This housing closes a bellows pump's air chamber and holds the piston that draws the bellows open. Datum: its face on the chamber's cylinder (154 mm outside, 128 mm bore). The piston side is plus; in service it points down.

- Piston: 80 mm bore, 12 mm high, 22 mm of travel. A cover enters the bore by 3 mm and stops it.
- Rod bush: 24 mm stem, 34 × 2 mm flange on the floor, circlip 7 mm below the flange. The flange is the other stop and takes up to 4869 N.
- Drive plate: rises to −15 mm, its 32 mm hub to −11 mm.
- Two G3/8 air fittings, 25 mm across, at +15 mm and 20° apart. One feeds the chamber, the other the piston's rod side.
- A split bellows must wet the leak probe, in the chamber's wall at −9 mm, before liquid enters the air line.

Air 0.5 MPa, acid fumes outside, 600 a year.

Two air paths, a piston bore and a leak trap have to fit in one body. I turn it from 6061-T6 bar, then drill the ports and ducts. The bore is hard anodised for the sliding seal and the outside is coated.

The body is 2 + 22 + 12 + 3 = 39 mm long: flange, travel, piston and cover.

Below the datum, a 3 mm register centres it in the chamber, and a nose of 112 mm reaches to −14 mm. That leaves a gutter 8 mm wide and 11 mm deep. Drive air leaves through the nose's end face, 11 mm above the gutter's floor in service, while the probe's centre is only 6 mm above it.

The 11 mm riser to that face passes 3 mm outside the piston bore. Return air takes a 6 mm duct, slanted 21° so that it opens at the floor and isn't shut off when the piston rests on the bush's flange.

A 36 mm pocket clears the hub and leaves 7 mm of floor for the bush. Shear at the flange's edge is 4869 / (π × 34 × 7) = 6.5 MPa.

The part in CadQuery (millimetres):

```python
"""Return cylinder. Its nose shuts the air chamber. In service a leak gathers in the gutter round the nose, at the probe and below the air's mouth."""

from math import cos, radians, sin
import cadquery as cq

PIPE_3_8 = dict(d=16.66, pitch=1.337, drill=15)
PLAY = 0.1
CHAMFER = 1
LEAD_IN = 2
REGISTER_H = 3
CYL_D = 154
CYL_BORE = 128
PORT_FACE = 76
PORT_SEAL_W, PORT_SEAL_H = 1.8, 1.2  # seats for 1.5 cord
STROKE, OVERRUN = 18, 2  # working stroke; on to each stop
REACH = STROKE / 2 + OVERRUN
AIR_Z, AIR_ANGLES = 15, (170, 190)
NOSE_D, NOSE_H, HUB_ROOM_D, BUSH_WALL = 112, 14, 36, 7
RISER_D, RISER_R, FEED_D, DUCT_D, DUCT_L, DUCT_SLOPE = 11, 48.5, 10, 6, 44, 21
PISTON_D = 80
PISTON_H = 12
BUSH_D = 24
BUSH_FLANGE_T = 2
RETURN_L = BUSH_FLANGE_T + 2 * REACH + PISTON_H + REGISTER_H
AIR = dict(hex_d=25, stud=PIPE_3_8)
HEX_FROM = 6
SPOT_ROOM = 1
AIR_TAP = 12


def polar(r, angle, *z):
    return (r * cos(radians(angle)), r * sin(radians(angle)), *z)


def radial(r, angle, z, slope=0):
    """A workplane on a round wall, with its normal pointing outward and up by the slope."""
    normal = polar(cos(radians(slope)), angle, sin(radians(slope)))
    return cq.Workplane(cq.Plane(origin=polar(r, angle, z), xDir=polar(1, angle + 90, 0), normal=normal))


def section(*points):
    """Half section of a round piece, from (diameter, z) points."""
    return cq.Workplane("XZ").polyline([(d / 2, z) for d, z in points]).close()


def hole(place, d, depth):
    return place.circle(d / 2).extrude(-depth)


def drill_depth(thread, depth):
    return depth + 2 * thread["pitch"]


def tapped(place, thread, depth):
    return hole(place, thread["d"], depth).union(hole(place, thread["drill"], drill_depth(thread, depth)))


def seat_d(stud):
    return round(stud["d"] + 2 * PORT_SEAL_W, 1)


def port_seat(place, part):
    """Spot face and O-ring seat for a fitting whose shoulder lies on the workplane."""
    spot = place.circle((part["hex_d"] + SPOT_ROOM) / 2).extrude(HEX_FROM)
    return spot.union(hole(place, seat_d(part["stud"]), PORT_SEAL_H))


body = section(
    (HUB_ROOM_D, -NOSE_H),
    (NOSE_D, -NOSE_H),
    (NOSE_D, -REGISTER_H),
    (CYL_BORE - 2 * PLAY, -REGISTER_H),
    (CYL_BORE - 2 * PLAY, 0),
    (CYL_D, 0),
    (CYL_D, RETURN_L),
    (PISTON_D + 2 * CHAMFER, RETURN_L),
    (PISTON_D, RETURN_L - LEAD_IN),
    (PISTON_D, 0),
    (BUSH_D + 2 * CHAMFER, 0),
    (BUSH_D, -CHAMFER),
    (BUSH_D, -BUSH_WALL),
    (HUB_ROOM_D, -BUSH_WALL),
).revolve(360, (0, 0, 0), (0, 1, 0))

for angle in AIR_ANGLES:
    port = radial(PORT_FACE, angle, AIR_Z)
    body = body.cut(port_seat(port, AIR)).cut(tapped(port, AIR["stud"], AIR_TAP))

# drive air
feed = hole(radial(PORT_FACE, AIR_ANGLES[0], AIR_Z), FEED_D, PORT_FACE - RISER_R)
riser = hole(cq.Workplane("XY", origin=polar(RISER_R, AIR_ANGLES[0], AIR_Z + RISER_D / 2)), RISER_D, RETURN_L)

# return air
duct = hole(radial(CYL_D / 2, AIR_ANGLES[1], AIR_Z, DUCT_SLOPE), DUCT_D, DUCT_L)

result = body.cut(feed).cut(riser).cut(duct)
```
